The tail of a servo motor sticks out through the side of a painting robot's turret. This part covers it.

- Datum: the motor's axis on the turret's flat side, y forward, z up, mm.
- The motor is 80 square and stands 29 proud. An encoder plug on its front face, 16 out from the side, projects 8 forward, and its cable turns back into the turret.
- The motor is fitted through an opening from y = −47 to 91 and z = ±44, which must be covered whole.
- M4 threads at y = −56 and 101, z = ±38.
- The flat side ends 64 behind the axis and 49 below it.
- A foam gasket, 1.5 thick, is to be squeezed to 1.
- Overspray and wash-down, IP65. Purge air fills the turret, and a relief valve opens at 100 mbar. The cover carries no load beyond this pressure and knocks.
- Needed: 200 a year.

This is a closed hood 144 x 94 mm in plan, large enough to cover the whole opening. It stands 36 mm off the turret with 3.5 mm walls, which leaves 3.5 mm beyond the motor's end and about 3 mm above and below it. The length ahead of the motor gives the encoder plug and its cable their room.

Sand casting in A356 suits such a hood at 200 a year. A welded sheet box would need its seams dressed and leak-tested. The pattern draws from the sand at 1 degree, with rounded outer edges, and only the flange is machined.

The flange is 169 x 97 mm and 4 mm thick, and stays on the turret's flat, with 0.5 mm to spare below and 2 mm behind. Round each screw a 7.5 mm land stands 1 mm proud of the gasket face. It meets the turret and stops the foam at 1 mm however hard the screw is tightened. At 100 mbar the purge air pushes on at most 169 x 97 mm with 164 N, or 41 N a screw, which is little for M4. The two front corners of the hood are cut off by 14 mm.

CAD program (build123d, mm):

```python
"""Shoulder motor cover.

The origin is where axis 1, the waist's upright axis, meets the floor; x runs out through the turret's flat side, y forward, z up.
The brief's datum is at (162, -52, 385).
"""

from collections import namedtuple
from build123d import *

SHOULDER = (58, 385)  # axis 2: ahead of axis 1, above the floor
DRAFT = 1
STOCK = 2  # on the machined faces of castings
LEAD_IN = 0.5
GROOVE = (2, 1.15)
SQUEEZED = 1
G18 = 9.73
G14 = 13.16  # ISO 228 G 1/4
PITCH = {3: 0.5, 4: 0.7, 5: 0.8, 6: 1, 8: 1.25, G18: 0.907, 12: 1.75, G14: 1.337, 25: 1.5}
CLEAR = {3: 3.4, 4: 4.5, 5: 5.5, 6: 6.6, 8: 9, 12: 13.5}
LAND = {3: 6, 4: 7.5, 5: 9}  # stands through the gasket, round a cover's screw
POINT = 0.3  # length of a drill's point, in diameters
TURRET_RIGHT = 162
TAIL, TAIL_H, TAIL_OUT = (-102, 42), 94, 198  # cover of the shoulder motor
TAIL_SCREWS = [(y, SHOULDER[1] + z) for y in (-108, 49) for z in (-38, 38)]
CAN_WALL = 3.5


def rounded(points, r, grow=0):
    """A polygon, moved out by grow, with corners of radius r."""
    with BuildSketch() as sketch:
        Polygon(*points, align=None)
        if grow:
            offset(amount=grow, kind=Kind.INTERSECTION)
        fillet(sketch.vertices(), r)
    return sketch.sketch


def oblong(u0, u1, v0, v1, r, grow=0):
    return rounded([(u0 - grow, v0 - grow), (u1 + grow, v0 - grow), (u1 + grow, v1 + grow), (u0 - grow, v1 + grow)], r)


def discs(d, points=((0, 0),)):
    with BuildSketch() as sketch:
        with Locations(*points):
            Circle(d / 2)
    return sketch.sketch


def less(whole, *others, plus=()):
    with BuildSketch() as sketch:
        add([whole, *plus])
        for other in others:
            add(other, mode=Mode.SUBTRACT)
    return sketch.sketch


AXES = {"X": Vector(1, 0, 0), "Y": Vector(0, 1, 0), "Z": Vector(0, 0, 1)}
ACROSS = {"X": Plane.YZ, "Y": Plane.XZ, "Z": Plane.XY}
Facing = namedtuple("Facing", "name side outline start end")  # a whole face, open all round
Pocket = namedtuple("Pocket", "name side outline start end fit", defaults=[False])  # fit: its walls are finished to size
Bore = namedtuple("Bore", "name side at d start end fit", defaults=[LEAD_IN])  # fit: the lead-in of one that is finished to size
Chamfer = namedtuple("Chamfer", "name side outline start end")  # on the outer edge of a face
Holes = namedtuple("Holes", "name side points d start end kind", defaults=["drill"])  # or flat, ream, tap, sink
Groove = namedtuple("Groove", "name side at d start end")  # for an O-ring; d is that of its middle


def toward(side):
    return AXES[side[1]] * (1 if side[0] == "+" else -1)


def spot(side, point, level):
    return ACROSS[side[-1]].from_local_coords(point) + AXES[side[-1]] * level


def facing(side, points, level):
    """Places on a face, with z pointing out of it."""
    return [Plane(spot(side, p, level), z_dir=toward(side)).location for p in points]


def prism(axis, sketch, start, end, taper=0):
    """The sketch, drawn at start, carried to end; with a taper it narrows on the way."""
    way = AXES[axis] * (1 if end > start else -1)
    with BuildPart() as solid:
        for face in (Pos(AXES[axis] * start) * (ACROSS[axis] * f) for f in sketch.faces()):
            extrude(face if face.normal_at().dot(way) > 0 else -face, abs(end - start), dir=way)
        if taper:
            draft([f for f in solid.faces() if abs(f.normal_at().dot(way)) < 0.5], Plane(AXES[axis] * start, z_dir=way), taper)
    return solid.part


def drafted(axis, sketch, low, parting, high, edge=(0, 0)):
    """A pattern that draws both ways from its parting, with the edges of its two ends rounded."""
    with BuildPart() as solid:
        for end, r in zip((low, high), edge):
            if end != parting:
                add(prism(axis, sketch, parting, end, DRAFT))
                if r:
                    fillet(solid.faces().sort_by(Axis((0, 0, 0), AXES[axis]))[0 if end < parting else -1].edges(), r)
    return solid.part


def drill_size(holes):
    return {"tap": round(20 * (holes.d - PITCH.get(holes.d, 0))) / 20, "ream": round(holes.d) - 0.2}.get(holes.kind, holes.d)


def drill_depth(holes):
    """To the end of the drill's full diameter: past the thread or the reamed length."""
    return abs(holes.end - holes.start) + {"tap": 2 * PITCH.get(holes.d, 0), "ream": 1}.get(holes.kind, 0)


def revolved(points):
    with BuildPart() as solid:
        with BuildSketch(Plane.XZ):
            Polygon(*points, align=None)
        revolve(axis=Axis.Z)
    return solid.part


def hole_shape(feature):
    depth, r = abs(feature.end - feature.start), feature.d / 2
    if isinstance(feature, Bore):
        c = min(feature.fit, depth / 3)
        wall = [(r + c, 0), (r, -c)] if c else [(r, 0)]
        points = [(0, 0), *wall, (r, -depth), (0, -depth)]
    elif feature.kind == "sink":
        points = [(0, 0), (r, 0), (0, -r)]
    elif feature.kind == "flat":
        points = [(0, 0), (r, 0), (r, -depth), (0, -depth)]
    else:
        core, deep = drill_size(feature) / 2, drill_depth(feature)
        points = [(0, 0), (r, 0), (r, -depth), *([(core, -depth), (core, -deep)] if deep > depth else []), (0, -deep - 2 * POINT * core)]
    return revolved(points)


def machine(features):
    """Cuts the features from the part that is being built."""
    for f in features:
        if isinstance(f, (Facing, Pocket)):
            add(prism(f.side[1], f.outline, f.end, f.start), mode=Mode.SUBTRACT)
        elif isinstance(f, Groove):
            add(prism(f.side[1], less(discs(f.d + GROOVE[0], [f.at]), discs(f.d - GROOVE[0], [f.at])), f.end, f.start), mode=Mode.SUBTRACT)
        elif isinstance(f, Chamfer):
            chamfer(faces().sort_by(Axis((0, 0, 0), toward(f.side)))[-1].outer_wire().edges(), abs(f.end - f.start))
        else:
            hole = hole_shape(f)
            with Locations(*facing(f.side, [f.at] if isinstance(f, Bore) else f.points, f.start)):
                add(hole, mode=Mode.SUBTRACT)


def gasket_seat(side, whole, screws, m, stock, face):
    """A cover's rim is faced, and then let down for the gasket all round the screws' lands."""
    land = face + SQUEEZED * sum(toward(side))
    return [Facing("lands", side, whole(2), stock, land), Pocket("gasket face", side, less(whole(24), discs(LAND[m], screws)), land, face)]


def tail_outline(grow=0):
    low, high = SHOULDER[1] - TAIL_H / 2, SHOULDER[1] + TAIL_H / 2
    return rounded([(TAIL[0], low), (TAIL[1] - 14, low), (TAIL[1], low + 14), (TAIL[1], high - 14), (TAIL[1] - 14, high), (TAIL[0], high)], 5, grow)


TAIL_RIM = TURRET_RIGHT + SQUEEZED
EAR_T = 4  # thickness of the flange


def tail_flange(grow=0):
    return oblong(TAIL_SCREWS[0][0] - 6, TAIL_SCREWS[2][0] + 6, SHOULDER[1] - TAIL_H / 2 - 1.5, SHOULDER[1] + TAIL_H / 2 + 1.5, 5, grow)


def tail_cover_pattern():
    with BuildPart() as pattern:
        add(drafted("X", tail_outline(), TAIL_RIM - STOCK, TAIL_RIM - STOCK, TAIL_OUT, (0, 2.5)))
        add(prism("X", tail_flange(), TAIL_RIM - STOCK, TAIL_RIM + EAR_T, DRAFT))
        fillet(pattern.faces().filter_by(Plane.YZ).sort_by(Axis.X)[1].inner_wires()[0].edges(), 1.2)
    return pattern.part


def tail_cover_core():
    return drafted("X", tail_outline(-CAN_WALL), TAIL_RIM - STOCK, TAIL_RIM - STOCK, TAIL_OUT - CAN_WALL, (0, 2))


def tail_cover_features():
    return [*gasket_seat("-X", tail_flange, TAIL_SCREWS, 4, TAIL_RIM - STOCK, TAIL_RIM), Holes("screws", "-X", TAIL_SCREWS, CLEAR[4], TURRET_RIGHT, TAIL_RIM + EAR_T + 0.5)]


pattern = tail_cover_pattern()
core = tail_cover_core()
features = tail_cover_features()

with BuildPart() as piece:
    add(pattern)
    add(core, mode=Mode.SUBTRACT)
    machine(features)

result = piece.part
```
